A worm gearmotor locks the lid of a benchtop centrifuge. Half a turn of this part must move a hook through 8 mm and leave it at dead centre at both ends. Heights are from the face of the steel plate that the gearmotor's shaft comes through.
- Shaft: 6 mm, 2 N m, with a flat from 1 to 11 mm up.
- Plate: 3 mm thick, with a 14 mm hole round the shaft as a bearing.
- Hook: steel, 4.76 mm thick, from 0.25 mm up, with a 22.2 mm eye. It must not slide off.
- Stops: two fixed 6 mm pins, 13 mm high, 38 mm above and below the shaft and 5 mm to one side.
- Load: 2 N m / 4 mm = 500 N on the hook at mid-stroke.
- Life: 37,500 lockings without service.
- Quantity: 3,000 a year.

Brass C360 turns quickly and runs well on the steel of plate and hook, so neither needs a bush. The pressures are low: 500 / (22 x 4.76) = 4.8 MPa in the hook and 500 / (13.9 x 2.8) = 13 MPa in the plate.

The part is three rounds in a row. A 13.92 mm journal turns in the plate. A 22 mm sheave, set 4 mm off the axis, gives the 8 mm of travel. On its near side it reaches 7 mm from the axis and so just covers the journal. It leaves 0.3 mm of air between hook and flange. A 28 mm flange overlaps the hook's eye by 2.9 mm all round and keeps it on.

The flange is 7 mm thick, to hold an M4 set screw on the shaft's flat and, opposite, a pressed-in 4 mm pin as stop arm, with 1.5 mm of brass above and below. The arm points along the throw, so it meets each stop at dead centre, with 2,000 / 38 = 53 N.

The model, in CadQuery:

```python
"""Eccentric. Its journal runs in the lock plate, its sheave in the hook's eye, and its flange keeps the hook on."""

import cadquery as cq

TIGHT = 0.03  # dowel holes are reamed under size
THROW = 4
JOURNAL_D = 14
SHEAVE_D = 22
ARM_D = 4
ARM_R = (9, 41)

SHEAVE_Z, FLANGE_D, ECCENTRIC_GRUB = (0.2, 5.3, 12.3), 28, 8.8

low, high, top = SHEAVE_Z
journal = cq.Workplane("XY", origin=(0, 0, low)).circle(JOURNAL_D / 2 - 0.04).extrude(-3)
sheave = cq.Workplane("XY", origin=(0, -THROW, low)).circle(SHEAVE_D / 2).extrude(high - low)
flange = cq.Workplane("XY", origin=(0, -THROW, high)).circle(FLANGE_D / 2).extrude(top - high)

# the grub screw's hole runs from the bore out through the flange
grub_hole = cq.Workplane("XZ", origin=(0, 0, ECCENTRIC_GRUB)).circle(4 / 2).extrude(-FLANGE_D)

# the arm's hole is blind and ends in the drill's point
arm_hole_d = ARM_D - TIGHT
arm_hole_end = 1 - ARM_R[0]
arm_hole = (
    cq.Workplane("XY", origin=(0, 0, ECCENTRIC_GRUB))
    .polyline([
        (0, -FLANGE_D / 2 - THROW - 1),
        (arm_hole_d / 2, -FLANGE_D / 2 - THROW - 1),
        (arm_hole_d / 2, arm_hole_end),
        (0, arm_hole_end + 0.3 * arm_hole_d),
    ])
    .close()
    .revolve(360, (0, 0), (0, 1))
)

result = (
    journal.union(sheave)
    .union(flange)
    .faces(">Z")
    .workplane(origin=(0, 0, 0))
    .hole(6)
    .cut(grub_hole)
    .cut(arm_hole)
)
```
